This part is the joystick of a mask aligner's microscope. It hangs from a ball on the microscope's slide and passes through a second ball on the fixed base; swinging its handle moves the microscope half as far.

Distances run down from the upper ball's centre.

- Upper ball: fixed to the part, 8 mm bore, from -10 to 10 mm. Nothing may stand out above it.
- Lower ball: slides on the part, 8.05 mm bore, 20 mm long. Its centre is 87 mm down at rest and moves between 86 and 96.
- Handle: starts at 226 mm, with an 8.05 mm bore 22 mm deep and an M4 set screw at 236. Its middle is at 263 mm.

Four thin wires from the handle's buttons must run up hidden and leave toward the rear between the two arms that hold the balls, where 27 to 62 mm stay clear. The rod swings up to 27°. Each ball sits in a cup on its arm. The rod passes through the cup's throat, 16.5 mm wide, whose far edge lies 8 mm from the ball's centre, and through a 32 mm hole in the arm, whose far edge lies 24 mm from it. Below the lower ball is a throat of the same size.

A careless hand pushes sideways with 50 N at the handle's middle. Clean room; 100 a year.

The wires decide the section: a tube, 8 mm outside and 5 mm inside. Hardened and ground hollow shafting of 8 mm is usually stocked with a 3 mm bore, which the four wires would all but fill, so this tube is made to order. It is cut and slotted while soft, then hardened, straightened and ground, and gives the lower ball a straight, hard track with 0.05 mm of clearance.

The rod is 254 mm long. It fills 18 mm of the upper ball and ends 2 mm below that ball's top. At the other end it enters the handle by 20 mm, 10 mm past the set screw.

The wires leave by a slot 3 mm wide and 12 mm long, centred 50 mm down. It stays between the two arms at every tilt.

With throats of 16.5 mm and plain 32 mm holes, the rod can't swing the full 27°. There it reaches 8 x 0.51 + 4/0.89 = 8.6 mm from the middle at the throats' far edges, which leave 8.25 mm, and 24 x 0.51 + 4/0.89 = 16.7 mm at the far edges of the arms' holes, which leave 16 mm. It strikes at about 25.5°, and the microscope stops 2 mm short of two corners of its travel. The balls' bores hold the rod to 8 mm, so the room must come from the cups and arms. Their designer is asked to open all three throats to 17.5 mm, with their far edges still 8 mm from the balls' centres, and to chamfer the far edges of the arms' holes by 2 mm. The throats then leave 8.75 mm. The holes leave 18 mm at their far edges, and 16 mm where the chamfer starts, 22 mm from the ball's centre; there the rod reaches 22 x 0.51 + 4/0.89 = 15.7 mm. With both changes it swings the full 27°.

A 50 N push bends the rod most at the lower ball: 50 x 176/42.6 = 207 MPa. The slot weakens the tube, but lies nearer the upper ball, which reacts with 50 x 176/87 = 101 N. There the stress is about 101 x 54/26 = 210 MPa, much the same. Hardened shaft steel carries both. The rod is chromed.

CAD program (FreeCAD, mm):

```python
"""Scan rod. A tube; the buttons' wires leave it by a slot between the two arms.

The origin is the upper ball's centre and z points up, so distances down the rod are negative here.
"""

import FreeCAD as App
import Part
from FreeCAD import Vector

ROD_D = 8
ROD_L = 226
ROD_WALL, ROD_SLOT = 1.5, (3, 12)
REAR = Vector(0, 1, 0)

ROD_OUTLET = Vector(0, 0, -50)


def make_ring(inside, outside, height):
    """A tube that stands on z = 0."""
    ring = Part.makeCylinder(outside / 2, height)
    return ring.cut(Part.makeCylinder(inside / 2, height))


def make_slot(at, width, length, depth):
    """A round-ended slot along z, cut towards the rear."""
    r = width / 2
    h = length / 2 - r
    a, b = at + Vector(-r, 0, -h), at + Vector(-r, 0, h)
    c, d = at + Vector(r, 0, h), at + Vector(r, 0, -h)
    outline = Part.Wire([
        Part.LineSegment(a, b).toShape(),
        Part.Arc(b, at + Vector(0, 0, h + r), c).toShape(),
        Part.LineSegment(c, d).toShape(),
        Part.Arc(d, at + Vector(0, 0, -h - r), a).toShape(),
    ])
    return Part.Face(outline).extrude(REAR * depth)


rod = make_ring(ROD_D - 2 * ROD_WALL, ROD_D, ROD_L + 28)
rod.translate(Vector(0, 0, -ROD_L - 20))
rod = rod.cut(make_slot(ROD_OUTLET, ROD_SLOT[0], ROD_SLOT[1], ROD_D))

result = rod
Part.show(result)
```
